Under a welding robot's elbow hangs a motor, 60 mm square and 118 mm long, which needs a guard against spatter and knocks. Take the motor's axis and the underside of its mounting plate as datum. The plate ends 67 mm left of the axis. Two M5 threaded posts end 120 mm below the plate: one 20 mm behind the axis and 58 mm left, one 26 mm ahead and 62 mm left. Four cables leave the plate 45 to 61 mm ahead and 17 to 51 mm left. Two of them go out to the rear in a 22 mm grommet, 91 mm down and 47 mm left. A casting wall stands 39 mm behind the axis, and cable plugs 40 mm to its right. The motor is sealed itself. The arm carries the guard's weight, and 5,000 are wanted yearly.

Since the motor is sealed, the guard need not be closed all round. I fold one strip of 1.5 mm sheet under the motor, with a rear wall, a floor and a front, and bend a cheek up from the floor on the left, where the motor's leads run. The right side stays open beside the cable plugs.

The floor rests on the two posts, 2 mm below the motor's end, and needs only two screws. Ahead of the motor the front wall rises, then slopes forward at 45° to clear the cables that come down from the plate. A 22 mm hole in the rear wall takes the grommet.

5052 aluminium bends at a 2 mm radius without cracking and weighs a third of steel, which matters on a moving arm. Laser cutting and four bends make the part without a tool of its own.

The part in build123d (millimetres):

```python
"""Motor cover.

x runs forward, y to the left and z up, from a point on the elbow's axis. The motor's axis stands at x = 105.7, y = -7.8,
and the underside of its mounting plate lies at z = 53.
"""

import math
from dataclasses import dataclass, replace
from functools import cache
from build123d import *

X, Y, Z = Vector(1, 0, 0), Vector(0, 1, 0), Vector(0, 0, 1)
SHEET, BEND_RADIUS = 1.5, 2
PITCH = {3: 0.5, 4: 0.7, 5: 0.8, 6: 1, 8: 1.25, 10: 1.5, 12: 1.75, 16: 2}
CLEARANCE = {3: 3.4, 4: 4.5, 5: 5.5, 6: 6.6, 8: 9, 10: 11, 16: 18}
COUNTERBORE = {3: 6.5, 4: 8, 5: 10, 6: 11, 8: 14, 10: 17, 16: 32}


def plan(z):
    """The plane at height z; its points are (x, y)."""
    return Plane.XY.offset(z)


def side(y):
    """The plane at y; its points are (x, z)."""
    return Plane.XZ.offset(-y)


def across(x):
    """The plane at x; its points are (y, z)."""
    return Plane.YZ.offset(x)


def on(plane, points):
    return tuple(plane.from_local_coords(Vector(*p)) for p in points)


def corners(points, radius=0):
    """Start, middle and end of each corner's arc. A point may bring its own radius."""
    arcs, spots = [], [Vector(*p[:2]) for p in points]
    for k, here in enumerate(spots):
        r = points[k][2] if len(points[k]) > 2 else radius
        back, ahead = (spots[k - 1] - here).normalized(), (spots[(k + 1) % len(spots)] - here).normalized()
        half = math.radians(back.get_angle(ahead)) / 2
        leg = r / math.tan(half)
        arcs.append((here + back * leg, here + (back + ahead).normalized() * (r / math.sin(half) - r), here + ahead * leg) if r else (here,) * 3)
    return arcs


def outline(plane, points, radius=0):
    """A sketch through the points, with rounded corners."""
    arcs, edges = [[plane.from_local_coords(p) for p in arc] for arc in corners(points, radius)], []
    for (start, middle, end), following in zip(arcs, arcs[1:] + arcs[:1]):
        if (end - start).length > 1e-6:
            edges.append(Edge.make_three_point_arc(start, middle, end))
        if (following[0] - end).length > 1e-6:
            edges.append(Edge.make_line(end, following[0]))
    return Face(Wire(edges))


def prism(plane, points, near, far, radius=0, mode=Mode.ADD):
    """Extrudes an outline from near to far, both measured along the plane's normal."""
    extrude(outline(plane.offset(near), points, radius), far - near, dir=plane.z_dir, mode=mode)


def rod(plane, diameter, near, far, at=((0, 0),), mode=Mode.ADD):
    with Locations([Location(plane) * Pos(*p, (near + far) / 2) for p in at]):
        Cylinder(diameter / 2, abs(far - near), mode=mode)


def spun(points, place=Location(), mode=Mode.ADD):
    """Revolves a half section of (radius, z) about the z axis of place."""
    revolve(place * outline(Plane.XZ, points), Axis(place), mode=mode)


@dataclass(frozen=True, eq=False)
class Holes:
    """Like holes: their mouths, the way these look, and (diameter, depth) steps, the widest first."""
    name: str
    at: tuple
    out: Vector
    steps: tuple
    fits: tuple = ()  # diameters that are H7
    pitch: float = 0  # the first step is a thread
    lead: float = 0
    above: float = 0  # the hole runs on so far outward, through whatever stands there

    def moved(self, place):
        return replace(self, at=tuple((place * Pos(p)).position for p in self.at), out=(place * Pos(self.out)).position - place.position)

    def places(self):
        return [Location(Plane(p, z_dir=self.out)) for p in self.at]

    def threads(self):
        d, depth = self.steps[0]
        return [{"male": False, "d": d, "pitch": self.pitch, "from": list(p), "to": list(p - self.out * depth)} for p in self.at]


def tapped(name, at, out, d, depth, pitch=None, through=False):
    pitch = pitch or PITCH[d]
    return Holes(name, tuple(at), out, ((d, depth),) if through else ((d, depth), (d - pitch, depth + math.ceil(3.5 * pitch) / 2)), pitch=pitch)


def drill(*patterns):
    for holes in patterns:
        r = holes.steps[0][0] / 2
        section = [(0, holes.above)] + [(r + holes.lead, holes.above)] * bool(holes.above) + [(r + holes.lead, 0)] + [(r, -holes.lead)] * bool(holes.lead)
        for k, (d, depth) in enumerate(holes.steps):
            if k:
                top, lead = holes.steps[k - 1][1], holes.lead * (d in holes.fits)
                section += [(d / 2 + lead, -top)] + [(d / 2, -top - lead)] * bool(lead)
            section.append((d / 2, -depth))
        with BuildPart(mode=Mode.PRIVATE) as tool:
            spun(section + [(0, -holes.steps[-1][1])])
        add([Location(Plane(p, z_dir=holes.out)) * tool.part.solid() for p in holes.at], mode=Mode.SUBTRACT)


@dataclass(frozen=True)
class Screws:
    """Like cap screws: where their heads bear, the way these look, and the grip down to the thread."""
    name: str
    at: tuple
    out: Vector
    d: int
    length: float
    grip: float

    moved, places = Holes.moved, Holes.places

    def through(self, sunk=0, above=0):
        """Clearance holes, counterbored by sunk."""
        steps = ((COUNTERBORE[self.d], sunk),) * bool(sunk) + ((CLEARANCE[self.d], sunk + self.grip),)
        return Holes(self.name, tuple(p + self.out * sunk for p in self.at), self.out, steps, above=above)

    def from_behind(self, depth=None):
        return Holes(self.name, tuple(p - self.out * self.grip for p in self.at), -self.out, ((CLEARANCE[self.d], depth or self.grip),))

    def tapped(self, through=0):
        depth = through or self.length - self.grip + math.ceil(3 * PITCH[self.d]) / 2
        return tapped(self.name, [p - self.out * self.grip for p in self.at], self.out, self.d, depth, through=bool(through))


def folded(points, y0, y1):
    """A strip from y0 to y1, bent along the middle line through the (x, z) points."""
    with BuildSketch(side(y1)) as section:
        with BuildLine():
            FilletPolyline(*points, radius=BEND_RADIUS + SHEET / 2)
        trace(line_width=SHEET)
    extrude(section.sketch, y1 - y0, dir=-Y)


def cheek(line, k, edge, way, points):
    """A side of a sheet cover, bent square from leg k of its strip, at the strip's edge y."""
    (x0, z), (x1, _) = line[k], line[k + 1]
    x0, x1, inward = min(x0, x1) + 5, max(x0, x1) - 5, math.copysign(1, points[0][1] - z)
    middle = BEND_RADIUS + SHEET / 2
    with BuildSketch(across(x0)) as bend:
        with BuildLine():
            JernArc((edge, z), (way, 0), middle, 90 * way * inward)
        trace(line_width=SHEET)
    extrude(bend.sketch, x1 - x0, dir=X)
    root, first = z + inward * middle, points[0][1]
    prism(side(edge + way * middle), [(x0, first), (x0, root), (x1, root), (x1, first), *points], -SHEET / 2, SHEET / 2)


GEAR_BOX_UNDER = 61
MOTOR4_SEAT = 53
MOTOR_PLATE_SCREWS = Screws("motor plate screws", on(plan(MOTOR4_SEAT), [(86, -43), (126, -43), (103, -84), (194, -84), (173.5, -8)]), -Z, 5, 20, GEAR_BOX_UNDER - MOTOR4_SEAT)
SPACERS = replace(MOTOR_PLATE_SCREWS, name="cover spacers", at=on(plan(MOTOR4_SEAT), [(86, 50), (131.5, 54.5)]))
SPACER_LENGTH = 120
HOOD_FLOOR = MOTOR4_SEAT - SPACER_LENGTH - SHEET / 2
HOOD_LINE, HOOD_WIDTH = [(71, MOTOR4_SEAT - 2), (71, HOOD_FLOOR), (139, HOOD_FLOOR), (139, -7), (190, 44)], (-44, 60.5)
HOOD_CHEEK = [(139.5, -60), (139.5, -7), (190.5, 44), (180, 54), (70.5, 54), (70.5, -60)]
HOOD_HOLE = (39, -38, 22)  # y, z and diameter, for the grommet of the two cables that go out to the rear
HOOD_SCREWS = Screws("motor cover screws", tuple(p - Z * (SPACER_LENGTH + SHEET) for p in SPACERS.at), -Z, 5, 10, SHEET)


@cache
def make_motor_cover():
    with BuildPart() as cover:
        folded(HOOD_LINE, *HOOD_WIDTH)
        cheek(HOOD_LINE, 1, HOOD_WIDTH[1], 1, HOOD_CHEEK)
        rod(Plane.YZ, HOOD_HOLE[2], HOOD_LINE[0][0] - SHEET, HOOD_LINE[0][0] + SHEET, [HOOD_HOLE[:2]], Mode.SUBTRACT)
        drill(HOOD_SCREWS.through())
    return cover.part


result = make_motor_cover()
```
